A box is wanted to enclose the slide valve of a model steam engine, between the cylinder's port face and a flat cover. Positions are from the centre of the ports.

- Port face and cover are both 30 mm wide and 41 mm high. Four M3 studs stand at ±10.5 mm across and ±15.5 mm up and down. Each joint has a gasket 0.43 mm thick when squeezed.
- Valve: 14 mm wide, 16.5 mm high, 10 mm thick from the port face, moving 3 mm up and down from centre.
- Valve rod: 2.96 mm across, leaving upward, its axis 6.43 mm from the port face. The chest guides it.
- Rod seal: bought packing, 3 × 6 × 3.5 mm, under a gland with a 5.92 mm boss and two M2 screws 13 mm apart across the width. The boss enters 2.5 mm.
- Steam at 2 bar, about 134 °C; 4 bar proof.
- 100 a year.

At 100 a year a block this small is cheaper to mill from grey iron bar than to core and cast. It is 12 mm thick, which puts the rod's axis in the middle of the wall and leaves nearly 3 mm between the valve's back and the cover.

The room is 17 × 26 mm with 3.5 mm corners. The valve sweeps 22.5 mm of that height. The side walls are 6.5 mm thick; at 0.4 MPa over a 26 mm span they see about 3 MPa. The 3.4 mm stud holes sit outside the room's rounded corners, with 2.9 mm of sealing land between.

The stuffing box rises 7 mm from the top, as an oval that follows the two gland screws. It is cut with the chest on end. Its bore is 6 mm across and 6 mm deep, for the packing and the gland's boss. Below that, 8.5 mm of 3 mm hole guides the rod.

The model, in CadQuery:

```python
"""Valve chest. X runs across, Y up and Z toward the cover, from the centre of the ports; z = 0 is the chest's own face, a gasket's 0.43 mm off the port face."""

from math import acos, cos, degrees, radians, sin
import cadquery as cq

PITCH = {2: 0.4, 2.5: 0.45, 3: 0.5, 4: 0.7, 5: 0.8, 6: 0.75}  # M6 is the fine pipe thread
CLEAR = {2: 2.4, 2.5: 2.9, 3: 3.4, 4: 4.5, 5: 5.5}
GLAND_TAP = 6.5
CORNER = 2.5
CHEST_W = 30
CHEST_H = 41
CHEST_T = 12
CHEST_BOLT = (10.5, 15.5)
ROOM_W = 17
ROOM_H = 26
VALVE_ROD_D = 3
VALVE_BOX_W = 10
VALVE_BOX_H = 7
VALVE_GLAND_BOLT = 6.5
VALVE_BOX_D = 6
VALVE_BOX_DEPTH = 6


def polar(length, angle, start=(0, 0)):
    return start[0] + length * cos(radians(angle)), start[1] + length * sin(radians(angle))


def corners(x, y):
    return [(-x, -y), (x, -y), (x, y), (-x, y)]


CHEST_HOLES = corners(*CHEST_BOLT)


def tapped(body, points, d, depth):
    """A blind thread, drilled two pitches deeper."""
    return (
        body.pushPoints(points)
        .hole(d, depth)
        .pushPoints(points)
        .hole(d - PITCH[d], depth + 2 * PITCH[d])
    )


def oval(plane, width, span, end=7):
    """A two-bolt flange, long in Y."""
    slope = degrees(acos((width - end) / 2 / span))
    ax, ay = polar(width / 2, 90 - slope)
    bx, by = polar(end / 2, 90 - slope, (0, span))
    return (
        plane.moveTo(ax, ay)
        .lineTo(bx, by)
        .threePointArc((0, span + end / 2), (-bx, by))
        .lineTo(-ax, ay)
        .threePointArc((-width / 2, 0), (-ax, -ay))
        .lineTo(-bx, -by)
        .threePointArc((0, -span - end / 2), (bx, -by))
        .lineTo(ax, -ay)
        .threePointArc((width / 2, 0), (ax, ay))
        .close()
    )


def stuffing_box(body, rod, d, depth, span, thread, thread_depth):
    body = body.pushPoints([(0, 0)]).hole(d, depth)
    body = tapped(body, [(0, -span), (0, span)], thread, thread_depth)
    return body.pushPoints([(0, 0)]).hole(rod, 3 * depth)


def chest_plate(thickness):
    room = cq.Workplane("XY").rect(ROOM_W, ROOM_H).extrude(thickness).edges("|Z").fillet(CORNER + 1)
    return (
        cq.Workplane("XY")
        .rect(CHEST_W, CHEST_H)
        .extrude(thickness)
        .cut(room)
        .pushPoints(CHEST_HOLES)
        .circle(CLEAR[3] / 2)
        .cutThruAll()
    )


top = cq.Workplane("ZX", origin=(0, CHEST_H / 2, CHEST_T / 2))
flange = oval(top, VALVE_BOX_W, VALVE_GLAND_BOLT).extrude(VALVE_BOX_H)
chest = chest_plate(CHEST_T).union(flange)
chest = chest.copyWorkplane(cq.Workplane("ZX", origin=(0, CHEST_H / 2 + VALVE_BOX_H, CHEST_T / 2)))
chest = stuffing_box(chest, VALVE_ROD_D, VALVE_BOX_D, VALVE_BOX_DEPTH, VALVE_GLAND_BOLT, 2, GLAND_TAP)

result = chest
```
